This nut holds a cable gland in a cabinet's sheet-metal panel, from the inside.

- Panel: 1 to 2 mm thick, with a 16.2 mm hole.
- Gland: M16 × 1.5 from its free end to 5.75 mm, with a 1 mm chamfer at the start. A plain 16 mm shank follows, up to a collar at 8 mm that bears on the panel's other face.
- The nut must clamp fully on either sheet thickness without jamming on the plain shank.
- The cable arrives with eight plugs fitted. Each measures about 5.2 × 10.1 mm in section on a 2 mm leg, and the nut must pass over them one by one.
- The collar takes a 22 mm spanner, and the installer carries no other.
- A pull on the cable puts 100 N on the nut.
- We need 40,000 a year, for indoor use from -10 to +60 °C.

The plain shank sets the shape. A nut threaded right through would run onto it with either sheet, so the panel side has a recess 16.5 mm wide and 2.5 mm deep. The thread behind it is 4.5 mm long. In 2 mm sheet, 2.5 mm of that meets full thread on the gland, enough for 100 N.

The outside is a hexagon, 22 mm across flats to suit the one spanner, and 7 mm long. Its corners are turned off to 24.5 mm. The threaded bore leaves room for one plug beside seven legs.

PA6 is injection moulded, parted across the corners, with one core for the hole. The thread is tapped afterwards, so the core pulls straight out.

The part in CadQuery (millimetres):

```python
"""Lock nut."""

import math

import cadquery as cq

THREAD_D = 16
GLAND_AF = 22
ENTRY_L = 8
LOCK_NUT_L = 7
RECESS_D, RECESS_L = 16.5, 2.5  # the lock nut clears the plain shank that centres the gland in a panel


def turned(*outline):
    """A solid of revolution about z, from (diameter, z) corners."""
    return (
        cq.Workplane("XZ")
        .polyline([(d / 2, z) for d, z in outline])
        .close()
        .revolve(360, (0, 0, 0), (0, 1, 0))
    )


def hexagon(start, length):
    """A spanner hexagon with its corners turned off."""
    face, corners, edge, end = GLAND_AF - 0.5, GLAND_AF + 2.5, 0.7, start + length
    return (
        cq.Workplane("XY")
        .workplane(offset=start)
        .polygon(6, GLAND_AF / math.cos(math.radians(30)))
        .extrude(length)
        .intersect(turned((0, start), (face, start), (corners, start + edge), (corners, end - edge), (face, end), (0, end)))
    )


nut = (
    hexagon(ENTRY_L - LOCK_NUT_L, LOCK_NUT_L)
    .faces(">Z")
    .workplane(origin=(0, 0, ENTRY_L))
    .cboreHole(THREAD_D, RECESS_D, RECESS_L)
)

result = nut
```
